- Closes the dirty-water box of a robot vacuum, airtight and for good.
- Datum: robot's centre, x forward, y left; heights from the box's rim.
- The ABS box has 1.5 mm walls and is 34.3 mm deep. Outline: straight from (-123, -10.5) to (-123, -116.5), back along a 169.5 mm radius to (-164, -44), in to (-159, -41.5), straight to (-159, -10.5).
- Hoses of 2.5 mm bore: waste inlet (-131, -45), vacuum (-133, -74), drain (-146, -33). The drain must empty the box from its floor.
- A float valve, 10 mm across, hangs under the vacuum connection.
- Stirrer motor above (-148, -52): a 5.8 mm spigot passes through with a rubber washer round it. Its flange, 8 mm up, takes two 2.2 mm screws 9.5 mm either side in y.
- Vacuum up to 50 kPa.
- 200,000 a year.

Vacuum decides the thickness. The widest free span is about 38 mm, so a 1.8 mm plate sees 0.75 x 0.05 x 38² / 1.8² = 17 MPa, which ABS can take. ABS also welds to the ABS box, and a weld needs no seal, which suits a joint that never has to open.

A rim 1.2 mm thick and 1.5 mm deep runs 0.1 mm inside the box's walls and locates the lid for welding.

If the lid lay flat on the box's wall, an ultrasonic weld would melt unevenly and might leak. So its underside has an energy director: a ridge 0.4 mm high and 0.8 mm wide, all round, 0.75 mm in from the edge, over the middle of the 1.5 mm wall. It narrows to a tip 0.13 mm wide, which melts first.

The three hose nipples are moulded on, about 4 mm across, so the hoses stretch over them. Under the drain's nipple a dip tube goes down 31.8 mm and ends 2.5 mm above the box's floor. The other two open at the lid, and the float valve has its place under the vacuum one.

For the stirrer there is a 6 mm hole for the spigot, and two bosses rise to its flange at 8 mm.

Nipples and bosses point up and the dip tube down, so the mould opens straight.

The model, in build123d:

```python
"""Dirty lid. Here z = 0 is the ground under the robot, and the box's rim is at z = 60."""

from math import cos, radians, sin, tan
from build123d import *

WALL, THIN, DRAFT, ROUND_DRAFT = 2.2, 1.8, 0.6, 0.7
SMALL_BOSS = 4.6
SMALL_PILOT = 1.7
SIDES = (-1, 1)  # right, left
FLOOR_Z = 22
FLOOR_TOP = FLOOR_Z + WALL
TANK_X = (-123, -158.8)
TANK_Y = 10.5
TANK_R = 169.5
DIRTY_TOP = 60
TANK_CORNER = 3
TANK_NIPPLES = [(-146, 33), (-131, 45), (-133, 74), (-133, 87)]
IMPELLER = (-148, -52)


def polar(r, angle, centre=(0, 0)):
    return (centre[0] + r * cos(radians(angle)), centre[1] + r * sin(radians(angle)))


FRAMES = {"Z": (Plane.XY, 1), "Y": (Plane.XZ, -1), "X": (Plane.YZ, 1)}


def poly(*corners):
    """A polygon; a third number rounds that corner."""
    ends = []
    for before, corner, after in zip(corners[-1:] + corners, corners, corners[1:] + corners[:1]):
        here, r = Vector(corner[:2]), corner[2] if len(corner) > 2 else 0
        back, on = (Vector(before[:2]) - here).normalized(), (Vector(after[:2]) - here).normalized()
        half = radians(back.get_angle(on)) / 2
        ends.append([here + back * (r / tan(half)), here + (back + on).normalized() * (r / sin(half) - r), here + on * (r / tan(half))] if r else [here])
    arcs = [Edge.make_three_point_arc(*end) for end in ends if len(end) == 3]
    lines = [Edge.make_line(a[-1], b[0]) for a, b in zip(ends, ends[1:] + ends[:1]) if (a[-1] - b[0]).length > 1e-5]
    return outline(lines + arcs)


def outline(edges):
    face = Face(Wire(edges))
    return face if face.normal_at().Z > 0 else -face


def disc(at, d):
    return Pos(*at[:2]) * Face(Wire.make_circle(d / 2))


def discs(places, d):
    return [disc(at, d) for at in places]


def grown(sketch, by):
    return outline(sketch.faces()[0].outer_wire().offset_2d(by, kind=Kind.INTERSECTION).edges())


def handed(sketch, side):
    return sketch if side > 0 else outline((Rot(180, 0, 0) * sketch).edges())


def prism(sketch, start, end, axis="Z", draft=DRAFT):
    """A sketch drawn from start to end along an axis; it narrows by the draft on its way."""
    frame, way = FRAMES[axis]
    along, solids = Vector(0, 0, way * (end - start)), []
    for face in (face for part in (sketch if isinstance(sketch, list) else [sketch]) for face in part.faces()):
        solid = Solid.extrude(face, along)
        if draft:
            walls = [f for f in solid.faces() if abs(f.normal_at().Z) < 0.5]
            solid = solid.draft(walls, Plane((0, 0, 0), z_dir=along), draft * (ROUND_DRAFT / DRAFT if len(walls) == 1 else 1))
        solids.append(frame.offset(way * start) * solid)
    return solids


def turned(profile, at=(0, 0), axis="Z", arc=(0, 360)):
    """A profile of (radius, height) revolved about an axis through at."""
    frame, way = FRAMES[axis]
    section = Rot(0, 0, arc[0]) * (Plane.XZ * poly(*((r, way * h, *rest) for r, h, *rest in profile)))
    return frame * (Pos(*at[:2]) * Solid.revolve(section, arc[1] - arc[0], Axis.Z))


def pad(sketch, start, end, axis="Z", draft=DRAFT):
    add(prism(sketch, start, end, axis, draft))


def pocket(sketch, start, end, axis="Z", draft=DRAFT):
    add(prism(sketch, start, end, axis, draft), mode=Mode.SUBTRACT)


def block(sketch, start, end, axis="Z"):
    pad(sketch, start, end, axis, 0)


def through(sketch, start, end, axis="Z"):
    pocket(sketch, start, end, axis, 0)


def holes(places, d, start, end, axis="Z"):
    through(discs(places, d), start, end, axis)


def pilots(places, d, mouth, end, axis="Z"):
    """Drafted holes for thread-forming screws and for the nipples' bores, d across halfway down."""
    pocket(discs(places, d + abs(end - mouth) * tan(radians(ROUND_DRAFT))), mouth, end, axis)


def bosses(places, d, root, tip, axis="Z"):
    """Drafted bosses, d across at the tip."""
    pad(discs(places, d), tip, root, axis, -DRAFT)


def spin(profile, at=(0, 0), axis="Z", arc=(0, 360), mode=Mode.ADD):
    add([turned(profile, place, axis, arc) for place in (at if isinstance(at, list) else [at])], mode=mode)


def tank_plan(side, grow=0):
    front, back = TANK_X
    corners = [(front, TANK_Y, TANK_CORNER), (front, 116.5, TANK_CORNER), *(polar(TANK_R, angle) for angle in (143.5, 150.5, 157.5)), (*polar(TANK_R, 165), TANK_CORNER), (back, 41.5), (back, TANK_Y, TANK_CORNER)]
    plan = poly(*corners)
    return handed(grown(plan, grow) if grow else plan, side)


def tank_lid(side, top, nipples, dips):
    """Welded onto its tank, with a locating rim inside; the last nipples have dip tubes."""
    places = [(x, side * y) for x, y in nipples]
    block(tank_plan(side), top, top + THIN)
    block(tank_plan(side, -1.6) - tank_plan(side, -2.8), top - 1.5, top)
    pad(tank_plan(side, -0.35) - tank_plan(side, -1.15), top, top - 0.4, draft=40)  # the energy director, which melts into the tank's wall
    spin([(0, top + 1), (2.1, top + 1), (1.9, top + 6), (0, top + 6)], places)
    pad(discs(places[-dips:], 8.4), top, FLOOR_TOP + 4)
    pocket(discs(places[-dips:], 5), FLOOR_TOP + 4, top - 1)
    pilots(places, 1.9, top - 2, top + 6)


IMPELLER_SCREWS, STIRRER_FLANGE = [(IMPELLER[0], IMPELLER[1] + way * 9.5) for way in SIDES], 8

with BuildPart() as lid:
    tank_lid(-1, DIRTY_TOP, TANK_NIPPLES[1:3] + TANK_NIPPLES[:1], 1)
    bosses(IMPELLER_SCREWS, SMALL_BOSS, DIRTY_TOP + 1, DIRTY_TOP + STIRRER_FLANGE)
    pilots(IMPELLER_SCREWS, SMALL_PILOT, DIRTY_TOP + STIRRER_FLANGE, DIRTY_TOP + 1.5)
    holes([IMPELLER], 6, DIRTY_TOP, DIRTY_TOP + THIN)

result = lid.part
```
